This seal makes a piston airtight in a pipette that doses 10 to 200 µl. Twelve work side by side, so the yearly need is 36,000.

Take the piston's lower tip as datum. Its barb is 1.2 mm wide there, grows to 2 mm at 1 mm up and stays so to 1.4. A 1.5 mm neck follows, up to a 3.8 mm shoulder at 2.5. The seal is pushed on by hand and must not creep off.

The cylinder's bore is 4 mm, polished and greased. At the lowest point of the stroke its end is 4 mm below the datum. The piston travels up to 21 mm, in both directions.

The air below differs from the room by at most 0.05 bar. Drag matters more: the return springs can spare 4.2 N for all twelve, or 0.35 N each. The seals stay in place through autoclaving at 121 °C for 20 minutes.

With only 0.05 bar to hold and 0.35 N of drag allowed, a thin bending lip suits better than a squeezed ring. The lip is 4.2 mm across when free, so the bore bends it in by 0.1 mm all round. It tapers from 0.9 mm at the root to 0.35 mm at the edge, which keeps the contact soft. The body is 3.6 mm and clears the bore by 0.2 mm, so nothing else of the seal rubs. Drag is estimated at 0.16 to 0.32 N each and must be measured on first samples.

The cap is closed below by a 0.9 mm floor, so no air can leak along the barb. Its socket copies the barb, and the sleeve is 0.1 mm longer than the neck, which holds it tight against the shoulder.

EPDM of 50 Shore A stands steam and stretches over the barb. It is compression moulded, and the same stretch lets it strip off its core. The mould parts at the lip's end face, to keep flash off the running band.

The part in CadQuery (millimetres):

```python
"""Lip seal. A closed cap of 50 Shore A over the piston's barb; only its greased lip touches the bore."""

import cadquery as cq

BORE_D = 4
BARB = [(0, 0), (1.2, 0), (2, 1), (2, 1.4), (1.5, 1.4)]  # diameter and height
BARB_L, SEAL_D, SEAL_FLOOR, SEAL_LIP, SEAL_LIP_T, SEAL_PRESS = 2.5, 3.6, 0.9, 1.5, 0.35, 0.1


def turned(*points):
    """A profile of (diameter, height) revolved about z."""
    return (
        cq.Workplane("XZ")
        .polyline([(d / 2, z) for d, z in points])
        .close()
        .revolve(360, (0, 0, 0), (0, 1, 0))
    )


lip, edge, top = BORE_D + 2 * SEAL_PRESS, -SEAL_FLOOR - SEAL_LIP, BARB_L + SEAL_PRESS

result = turned(
    *BARB,
    (BARB[-1][0], top),
    (SEAL_D, top),
    (SEAL_D, -SEAL_FLOOR),
    (lip, edge + 0.2),
    (lip, edge),
    (lip - 2 * SEAL_LIP_T, edge),
    (SEAL_D - 2 * SEAL_FLOOR, -SEAL_FLOOR),
    (0, -SEAL_FLOOR),
)
```
